In a robot joint, this piece passes up to 204 N m from the gear's output ring to the next link. Taking the end face of that link's neck as datum, the neck's bore is 102 mm, with sixteen radial M4 screws 4.5 mm inside it and, midway between two of them, a slot for a 4 mm clocking pin; on the other side the ring, 88 mm across, has its face at 4.5 mm, sixteen M4 threads on a 77 mm circle and a 3 mm dowel midway between two of them, and parts that spin inside the ring come as near as 4 mm. A lip seal runs on it at 105 mm diameter, from 1 to 6 mm, a cable tube of 17 mm outside and 14 mm inside is bonded into its middle, and the yearly need is 4,500.

All its faces are round and share one axis, so I turn it from 6061 and then drill it.

A spigot of 101.9 mm, 9 mm long, fills the neck, and the neck's end sits on the shoulder of the 105 mm land. The land is 7.5 mm wide, so the seal's lip stays on it. A recess 88 mm wide and 3 mm deep centres the gear's ring. Inside that, the floor lies 1 mm clear of the spinning parts.

Sixteen M4 at 4.8 kN, with friction of 0.15 at 38.5 mm, hold 16 x 4,800 x 0.15 x 0.0385 = 443 N m, over twice the load. Their heads sink into counterbores. The radial threads are turned by half a pitch against them, because at the same angle the two would run into each other.

The tube sits 7 mm deep in the middle, against a 1 mm lip that stops it. A 60 mm dish, 4 mm deep, takes metal out of the front.

CAD program (CadQuery, mm):

```python
"""Large output flange. z points toward the gear, and the end face of the neck lies at z = -0.5."""

import cadquery as cq

LEAD_IN = 0.5
EDGE = 0.3
MILLED_SLIP = 0.1  # comes off a pilot in the milled bore of a casting
DRILL_POINT = 0.3  # length of a 118 degree point, in diameters
SEAM_GAP = 0.5
SEAM_PIN_L = 10
TUBE_STOP = 1  # lip of the output flange in front of the cable tube

neck_bore, neck_length = 102, 9
neck_screw, neck_screw_length, neck_count, neck_screw_z = 4, 10, 16, 4.5

# Output flange and cable tube
land_d, flange_back, flange_dish_d = 105, 7, 60
tube_d, tube_bore = 17, 14

# High-torque hat-type strain wave reducer size 25 on its crossed roller bearing
reducer_screw = 4
spline_d, spline_pcd, spline_z, spline_count = 88, 77, 4, 16
flex_d, dowel = 62.6, (3, 8)
wave_z, wave_screw = 6, 2.5

# heights that follow from the stack
flange_z = -SEAM_GAP - neck_length
tube_z = flange_z + 5
flange_floor = wave_z - wave_screw - 1
front = tube_z - TUBE_STOP
screw_z = -SEAM_GAP - neck_screw_z


def drill(d, depth, pilot_d, pilot_depth):
    """Cutter for a blind hole that goes down from the origin, with the drill's point at its end."""
    return (
        cq.Workplane("XZ")
        .moveTo(0, 0)
        .lineTo(d / 2, 0)
        .lineTo(d / 2, -depth)
        .lineTo(pilot_d / 2, -depth)
        .lineTo(pilot_d / 2, -pilot_depth - 0.001 * (pilot_depth == depth))
        .lineTo(0, -pilot_depth - DRILL_POINT * pilot_d)
        .close()
        .revolve(360, (0, 0, 0), (0, 1, 0))
    ) if pilot_depth > depth else (
        cq.Workplane("XZ")
        .polyline([(0, 0), (d / 2, 0), (d / 2, -depth), (0, -depth - DRILL_POINT * pilot_d)])
        .close()
        .revolve(360, (0, 0, 0), (0, 1, 0))
    )


# Half section, revolved about z
spigot_r = (neck_bore - MILLED_SLIP) / 2
flex_r = (round(flex_d) + 2) / 2
flange = (
    cq.Workplane("XZ")
    .polyline([
        (tube_bore / 2, front + EDGE), (tube_bore / 2 + EDGE, front),
        (flange_dish_d / 2, front),
        (flange_dish_d / 2, flange_z + LEAD_IN), (flange_dish_d / 2 + LEAD_IN, flange_z),
        (spigot_r - LEAD_IN, flange_z), (spigot_r, flange_z + LEAD_IN),
        (spigot_r, -SEAM_GAP), (land_d / 2, -SEAM_GAP),
        (land_d / 2, flange_back - LEAD_IN), (land_d / 2 - LEAD_IN, flange_back),
        (spline_d / 2 + LEAD_IN, flange_back), (spline_d / 2, flange_back - LEAD_IN),
        (spline_d / 2, spline_z), (flex_r, spline_z), (flex_r, flange_floor),
        (tube_d / 2 + EDGE, flange_floor), (tube_d / 2, flange_floor - EDGE),
        (tube_d / 2, tube_z), (tube_bore / 2, tube_z),
    ])
    .close()
    .revolve(360, (0, 0, 0), (0, 1, 0))
)

# Counterbored holes for the screws into the spline
flange = (
    flange.faces("<Z").workplane(origin=(0, 0, 0))
    .polarArray(spline_pcd / 2, 0, 360, spline_count)
    .cboreHole(4.5, 8, reducer_screw + 0.2)
)

# Tapped M4 holes round the spigot
tap_depth = neck_screw_length - 1
tapped = drill(neck_screw, tap_depth, 3.3, tap_depth + 2.5 * 0.7).rotate((0, 0, 0), (0, 1, 0), 90)
neck_holes = (
    cq.Workplane("XY", origin=(0, 0, screw_z))
    .polarArray(neck_bore / 2, 180 / neck_count, 360, neck_count)
    .eachpoint(lambda loc: tapped.val().moved(loc))
)
flange = flange.cut(neck_holes)

# Seam pin, reamed to its floor
seam_pin = (
    drill(neck_screw, SEAM_PIN_L / 2, neck_screw - 0.1, SEAM_PIN_L / 2)
    .rotate((0, 0, 0), (0, 1, 0), 90)
    .translate((neck_bore / 2, 0, screw_z))
)
flange = flange.cut(seam_pin)

# Reamed hole for the spline's dowel
spline_dowel = (
    drill(dowel[0], dowel[1] / 2, dowel[0] - 0.1, dowel[1] / 2 + 0.8)
    .translate((spline_pcd / 2, 0, spline_z))
    .rotate((0, 0, 0), (0, 0, 1), 180 / spline_count)
)
flange = flange.cut(spline_dowel)

result = flange
```
